A motor's plastic terminal box is screwed to a flat aluminium face. Dust must not get in between them.

Positions from the box's centre, in mm:
- Box base: 71 square, corner radius 6.
- Pads under the base hold it 1.4 off the face: four of radius 9.5 at (±33.5, ±33.5), which surround the box screws, and two of radius 4.5 at (±7, -2).
- A cable grommet, 16 across, at (8.5, 20.5), and an earth post, 8 across, at (-5, -21.5), stand on the metal and pass through.
- Two openings in the base, about 4 square, at (-9, 15) and (23.3, -2), must be covered.
- The face gets warm, up to about 80 °C. The seal should be squeezed by 25 to 40%.
- 2,000 a year.

The pads fix the gap at 1.4 mm, so the thickness follows: 2 mm sponge is squeezed by 30%, in the middle of the range. Closed-cell EPDM sponge stands the warmth and needs little force, which spares the plastic base.

The gasket is a full sheet rather than a frame, because it also has to cover the two openings. It follows the base's 71 mm outline. Round the pads it is cut back with 0.3 mm of play, so no sponge gets trapped on them; at the corners this leaves open notches, and the screws lie outside the seal. Holes of 17 and 10 mm pass the grommet and the earth post. The narrowest web, between the two middle pads, is 4.4 mm, wide enough for a steel-rule die to cut cleanly.

The part in CadQuery (millimetres):

```python
"""Base gasket."""

import cadquery as cq

BOX_X = -8.5
BOX_W = 71
GASKET_T = 2
CORNER_PAD_R, BOARD_PAD_R, PAD_PLAY = 9.5, 4.5, 0.3  # the screws clamp on pads, which set the gasket's squeeze
SCALLOP_AT = 33.5
LEAD_AT = (-BOX_X, 20.5)
GROMMET_OD = 16
EARTH_AT = (-5, -21.5)
EARTH_WINDOW = 10
BOARD_Y = -2
STUD_PITCH = 14


def corners(x, y):
    return [(x, y), (-x, y), (-x, -y), (x, -y)]


BOARD_SCREWS = [(side * STUD_PITCH / 2, BOARD_Y) for side in (-1, 1)]

gasket = cq.Workplane("XY").rect(BOX_W, BOX_W).extrude(GASKET_T)

# holes for grommet, earth post and middle pads, and scallops round the corner pads
for places, r in (
    ([LEAD_AT], (GROMMET_OD + 1) / 2),
    ([EARTH_AT], EARTH_WINDOW / 2),
    (BOARD_SCREWS, BOARD_PAD_R + PAD_PLAY),
    (corners(SCALLOP_AT, SCALLOP_AT), CORNER_PAD_R + PAD_PLAY),
):
    gasket = gasket.cut(cq.Workplane("XY").pushPoints(places).circle(r).extrude(GASKET_T))

result = gasket
```
